- 1,020 a year, 34 in each slot die. Each trims the lip gap locally: turned by hand from behind, it moves the lip's foot 0.2 mm a turn and must stop itself after two turns either way.
- Positions are in mm along the screw's axis, from the die's rear face, forward positive.
- Rear nut, held still: M8×1, from −9 to 0. It is fitted after the screw, over the screw's rear end. A yoke with an 8.5 bore covers it back to −15.
- Body bore: 9.5 diameter from 0 to 112, then 7 diameter to 118.
- Front nut, fixed in the foot: M5×0.8, blind, threaded from 126 to 138.
- The foot tilts 0.012 rad over the two turns.
- Both nuts are aluminium bronze.
- Load: 1.2 kN along the axis, with at most 2 N m on the wrench in use; it must stand 3 N m.
- Room behind: back to −54.
- Surroundings: toluene and alcohols, room temperature.

Two threads on one screw give the fine motion. Each turn advances the M8×1 thread 1 mm and takes up 0.8 mm in the front nut, so the foot moves 0.2 mm.

The screw is turned from 17-4PH bar, and its hexagon is milled.

- **Stops.** The 9 mm shank runs from 2 to 110 mm. Its shoulders are 2 mm from the rear nut and 2 mm from the step in the bore, which is two turns each way.
- **Stalk.** Between shank and front thread the screw thins to 3.8 mm, so it can bend as the foot tilts. At the full 5 mm it would be (5 / 3.8)⁴ = 3 times as stiff. The push alone gives 1,200 / 11.3 = 106 MPa. Aged 17-4PH yields near 1,000 MPa, which leaves room for the bending. A 1 mm radius eases the step at the shank.
- **Rear end.** The 5.5 mm hexagon measures 6.35 mm over its corners, so the M8×1 nut slides over it. Screwed fully in, it still stands clear behind the yoke.

The model, in build123d:

```python
"""Adjusting screw."""

from build123d import *

INSERT_X = 140
LIP_NUT_L = 14
HEAD_X, HEX_AF, HEX_H, WAIST_D = -23, 5.5, 6, 6.5
STROKE = 2
SHANK_D = 9
STOP_X = 112
BARREL_L, TIP_L, THREAD_LEAD, RELIEF = 12, 9, 0.6, 2
STALK_D, STALK_R = 3.8, 1  # the stalk behind the tip bends as the foot tilts
BARREL_X, TIP_X = STROKE - RELIEF - BARREL_L, INSERT_X - LIP_NUT_L
BARREL_LEAD, END_X = (8 - WAIST_D) / 2, TIP_X + TIP_L

steps = [(0, HEAD_X + HEX_H), (WAIST_D, HEAD_X + HEX_H), (WAIST_D, BARREL_X), (8, BARREL_X + BARREL_LEAD), (8, STROKE - RELIEF),  # M8x1
         (WAIST_D, STROKE - RELIEF), (WAIST_D, STROKE), (SHANK_D, STROKE), (SHANK_D, STOP_X - STROKE),
         (STALK_D, STOP_X - STROKE), (STALK_D, TIP_X - RELIEF),
         (5, TIP_X), (5, END_X - THREAD_LEAD), (5 - 2 * THREAD_LEAD, END_X), (0, END_X)]  # M5
with BuildPart() as screw:  # z runs forward along the screw's axis, from the die's rear face
    with BuildSketch(Plane.XZ) as section:
        Polygon(*[(diameter / 2, z) for diameter, z in steps], align=None)
        fillet(section.vertices().sort_by_distance((STALK_D / 2, STOP_X - STROKE))[0], STALK_R)
    revolve(axis=Axis.Z)
    with BuildSketch(Plane.XY.offset(HEAD_X)):
        RegularPolygon(HEX_AF / 2, 6, major_radius=False)
    extrude(amount=HEX_H)

result = screw.part
```
